To draw and dispense liquid, the robot moves sixteen steel piston wires up and down together. Each wire is pinched between a steel leaf in front and a lining behind. This brief is for the lining.

The wires are 0.4 mm thick and 4.5 mm apart, the outer ones 33.75 mm from the middle. The lining is carried on a flat metal wall, 78 mm long, whose face is 1.62 mm behind the wires' axes. Heights are from the wall's lower edge: the wires' tops reach 4.5 mm, the leaves press from 0.5 mm upwards, and the wall is clear up to 8.5 mm.

Each leaf is 3.2 mm wide and presses with 2.3 N. A wire has 0.5 N of drag, and must not slip or be marked by a hard edge.

For every new set of tips the wall rises 6 mm with the leaves open, then comes down over fresh wires, which may lean back slightly. The lining must not catch on their ends. We build 150 robots a year, each with one lining.

Polyurethane grips a smooth wire and wears well. With a friction of about 0.5, it alone holds 2.3 x 0.5 = 1.15 N, over twice the 0.5 N of drag.

The strip is 1.5 mm thick. The space between wall and wires is 1.62 - 0.2 = 1.42 mm, so each wire beds in by 0.08 mm, which spreads the pinch over its surface.

It starts level with the wall's lower edge and is 7 mm high, so it backs the wires at full thickness from 1.3 mm up to their tops at 4.5 mm. At 76 mm long it extends past the outer leaves and leaves 1 mm of wall at each end.

The lower front edge is bevelled, from full thickness to 0.6 mm over the last 1.3 mm. As the wall descends, this leaves 0.8 mm behind a straight wire, and a leaning one is guided to the front. A square edge would land on its end.

The section is the same all along, so the strip is cut to length from bevelled stock and glued on.

The model, in CadQuery:

```python
"""Grip strip.

The origin is at mid-length and mid-height on the glued back, 3.5 mm above the wall's lower edge.
The wires are towards -Y, and +Z is up.
"""

import cadquery as cq

STRIP_L = 76
STRIP_T = 1.5

STRIP_PROFILE = [(0, -3.5), (0, 3.5), (-STRIP_T, 3.5), (-STRIP_T, -2.2), (-0.6, -3.5)]

result = (
    cq.Workplane("YZ")
    .polyline(STRIP_PROFILE)
    .close()
    .extrude(STRIP_L / 2, both=True)
)
```
